Design the fixed member of a roller catch that holds an oven door shut without locking it.

On the door are two parallel rollers, 9 mm in diameter, in a throat 14 mm high along their axes. With the door shut their axes are 13.6 mm apart, and a spring presses each toward the other with 21 N, rising by about 3.5 N per millimetre. From there each can move 2.4 mm outward. With nothing between them, they close to a gap of 3.6 mm.

The strike is carried by a 2 mm plate whose front face lies 10.5 mm behind the rollers' axes, with a slot 3.4 mm wide.

Shut and centred, it must draw the door in with at least 20 N. A push must close the door, and a pull of at most 70 N must open it. The door may sit 1 mm high or low. It gets greased and wiped; 400 a year.

The shape is a spear: a slim lead-in, a round nose and a neck. The nose is 7 mm in diameter, with its centre 4.2 mm in front of the rollers' axes. Each roller then rests on the back of the nose, which pushes it and the door inward, and together they give 2 × 21 × 4.2 / 6.8 = 26 N. Because that back is round, a pull spreads the rollers again and nothing locks.

To pass the nose, each roller moves 1.2 mm, half its travel; the rest allows for a door that sits high or low. The lead-in slopes at 25 degrees a side, and each roller leaves that slope for the round nose 0.45 mm out, at 22.6 N, so closing takes about 2 × 22.6 × tan 25° = 21 N plus friction. Its tip is rounded to 2 mm.

The neck is 3.2 mm thick, which fits the slot and leaves 0.7 mm to each roller. It runs 3.3 mm past the plate, for a weld. At 10 mm high, the strike clears the throat by 2 mm on both sides. It is milled from 304, which does not rust where the rollers rub.

CAD program (build123d, mm):

```python
"""Strike."""

from math import radians, sin
from build123d import *

NOSE_D, NOSE_X, NOSE_ANGLE, NOSE_TIP, NECK, STRIKE_H = 7, -4.2, 25, 2, 3.2, 10

x, y, _ = Vector(0, NOSE_D / 2).rotate(Axis.Z, NOSE_ANGLE)
with BuildPart() as strike:
    with BuildSketch() as spear:
        with BuildLine(Pos(NOSE_X, 0)):
            FilletPolyline((x, y), (-NOSE_D / 2 / sin(radians(NOSE_ANGLE)), 0), (x, -y), radius=NOSE_TIP)
            ThreePointArc((x, -y), (NOSE_D / 2, 0), (x, y))
        make_face()
        with Locations((NOSE_X, 0)):
            Rectangle(20, NECK, align=(Align.MIN, Align.CENTER))
        fillet(spear.vertices().group_by(Axis.X)[-2], 2.6)
    extrude(amount=STRIKE_H)

result = strike.part
```
